Outer skin for a site robot's rear cabinets, 150 a year. Datum: floor under the base's centre; x forward, y left, mm.

- Faces: left y 360, to x 75; rear x −480; right y −360; front x −72, to y −110. Base corners: radius 50.
- Height: z 392–1,750; right of y −62 only to 1,285.
- Doors: rear y −226/136, z 404/1,240; rear upper y −47/294, z 1,307/1,703; left x −418/50, z 540/1,040.
- Left: filter fan 223 square at x −300, z 1,190, screws ±120; socket 22 at x −60, z 480.
- Front: cables y −345/−235, z 590/710; hose y −288/−228, z 1,085/1,185; fan 120 at y −283, z 500, screws ±52.5.
- Sensors 56 × 36 on z 393: right x −367, left x −253.
- Scanner hatch: x<−308, y>222, z<510.
- Right rear corner light: z 478–498, reaching x −368, y −262.
- Dust, knocks.

Four faces have to line up with doors, fans and a hatch. I wrap them from one sheet of 1.5 mm DC01, about 1.89 × 1.36 m flat. Every opening is laser-cut in one setting, so the positions do not depend on welding, and no seam runs down the two outer corners.

Those corners are rolled to the base's 50 mm radius, which also stiffens the tall sheet. The front edge has a tight bend.

The low right side comes from cutting the same blank at z 1,285, which is 893 mm above its lower edge. The front fan blows through nine slots of 90 × 7 mm instead of one large hole, which keeps fingers out. Cable and hose windows have 15 mm corners so that an edge trim can follow them.

The weak places are three strips: 12 mm under the rear door, 15 mm to the right of the upper rear door, and 25 mm in front of the left door. The last two are wider but longer, and bend as easily. The blank must be carried flat and supported at all three: at the first until the shell stands on its base, at the other two until the neighbouring sheets are welded to their free edges.

CAD program (CadQuery, mm):

```python
"""Rear shell."""

import cadquery as cq

HALF_L, HALF_W, CORNER = 480, 360, 50
LEDGE_Z = 313
BEAM_H = 70
DECK_Z = LEDGE_Z + BEAM_H
DECK_T = 8
FLOOR = DECK_Z + DECK_T
SKIN = 1.5
BEND = 1.5
BODY_Z = FLOOR + 1
SIDE_TOP = 1285
TOWER_TOP = 1750
SIDE_END = -72
TOWER_END = 75
CHANNEL = 110
TOWER_SEAM = -62
HOSE_SLOT = (-288, -228, 1085, 1185)  # the dust hose's window in the front face: y, then z
CABLE_WAY = (-345, -235, 590, 710)
WAY_R = 15
CHARGER_AT = (-60, 480)
HATCH_X, HATCH_Y, HATCH_Z = 308, -222, (377, 510)
LIGHT_Z = (478, 498)
LONG_LIGHT = (112, 98)
RANGER_X, RANGER_W, RANGER_H = (-367, 253), 56, 36
# start along the wall, middle height, width, height
DOORS = {"Rear door": (-226, 822, 362, 836), "Upper door": (-47, 1505, 341, 396), "Switch door": (-418, 790, 468, 500)}
FAN_AT = (-283, 500)
FAN_SCREW = 52.5
INLET_AT = (-300, 1190)
INLET_CUT = 223
INLET_SCREW = 120
PANEL_HOLE = 22.3
CLEAR = {3: 3.4, 4: 4.5, 5: 5.5, 6: 6.6, 8: 9, 10: 11}


def side(x, z):
    """Sketch on the left wall around that x and z; it extrudes toward -y."""
    return cq.Workplane("XZ", origin=(x, HALF_W + 1, z))


def end(y, z):
    """Sketch on the front face around that y and z; it extrudes toward +x."""
    return cq.Workplane("YZ", origin=(SIDE_END - 3, y, z))


def block(x0, x1, y0, y1, z0, z1):
    return cq.Workplane("XY", origin=((x0 + x1) / 2, (y0 + y1) / 2, (z0 + z1) / 2)).box(abs(x1 - x0), abs(y1 - y0), abs(z1 - z0))


def rear_door(door):
    start, z, width, height = DOORS[door]
    return block(-HALF_L - 1, -HALF_L + 4, start, start + width, z - height / 2, z + height / 2).edges("|X").fillet(1)


def side_door(door):
    start, z, width, height = DOORS[door]
    return block(start, start + width, HALF_W - 4, HALF_W + 1, z - height / 2, z + height / 2).edges("|Y").fillet(1)


def front_window(y0, y1, z0, z1):
    return block(SIDE_END - 3, SIDE_END + 2, y0, y1, z0, z1).edges("|X").fillet(WAY_R)


def ranger_notch(x, y):
    return block(x - RANGER_W / 2 - 0.5, x + RANGER_W / 2 + 0.5, y - 3, y + 3, FLOOR, FLOOR + RANGER_H + 2.5)


# The bent sheet: along the outside, then back along the inside
FLAT_X, FLAT_Y = HALF_L - CORNER, HALF_W - CORNER
IN_X, IN_Y = HALF_L - SKIN, HALF_W - SKIN
BEND_X, BEND_Y = SIDE_END - SKIN - BEND, -HALF_W + SKIN + BEND

part = (
    cq.Workplane("XY", origin=(0, 0, BODY_Z))
    .moveTo(TOWER_END, HALF_W)
    .lineTo(-FLAT_X, HALF_W)
    .tangentArcPoint((-HALF_L, FLAT_Y), relative=False)
    .lineTo(-HALF_L, -FLAT_Y)
    .tangentArcPoint((-FLAT_X, -HALF_W), relative=False)
    .lineTo(BEND_X, -HALF_W)
    .tangentArcPoint((SIDE_END, BEND_Y), relative=False)
    .lineTo(SIDE_END, -CHANNEL)
    .lineTo(SIDE_END - SKIN, -CHANNEL)
    .lineTo(SIDE_END - SKIN, BEND_Y)
    .tangentArcPoint((BEND_X, -IN_Y), relative=False)
    .lineTo(-FLAT_X, -IN_Y)
    .tangentArcPoint((-IN_X, -FLAT_Y), relative=False)
    .lineTo(-IN_X, FLAT_Y)
    .tangentArcPoint((-FLAT_X, IN_Y), relative=False)
    .lineTo(TOWER_END, IN_Y)
    .close()
    .extrude(TOWER_TOP - BODY_Z)
)
part = part.cut(block(-HALF_L - 1, 0, -HALF_W - 1, TOWER_SEAM, SIDE_TOP, TOWER_TOP + 1))

# Doors
part = part.cut(rear_door("Rear door")).cut(rear_door("Upper door")).cut(side_door("Switch door"))

# Hatch, corner light and rangers
part = part.cut(block(-HALF_L - 1, -HATCH_X, -HATCH_Y, HALF_W + 1, FLOOR, HATCH_Z[1]))
part = part.cut(block(-HALF_L - 1, -HALF_L + LONG_LIGHT[0], -HALF_W - 1, -HALF_W + LONG_LIGHT[1], *LIGHT_Z))
part = part.cut(ranger_notch(RANGER_X[0], -HALF_W)).cut(ranger_notch(-RANGER_X[1], HALF_W))

part = part.cut(front_window(*CABLE_WAY))

# Slots and screw holes in the sheet before a fan
part = part.cut(end(*FAN_AT).rarray(1, 11, 1, 9).slot2D(90, 7).extrude(5))
part = part.cut(end(*FAN_AT).rarray(2 * FAN_SCREW, 2 * FAN_SCREW, 2, 2).circle(CLEAR[4] / 2).extrude(5))

# Charger socket and air inlet
part = part.cut(side(*CHARGER_AT).circle(PANEL_HOLE / 2).extrude(5))
part = part.cut(side(*INLET_AT).rect(INLET_CUT, INLET_CUT).extrude(5).edges("|Y").fillet(2))
part = part.cut(side(*INLET_AT).rarray(2 * INLET_SCREW, 2 * INLET_SCREW, 2, 2).circle(3.2 / 2).extrude(5))

part = part.cut(front_window(*HOSE_SLOT))

result = part
```
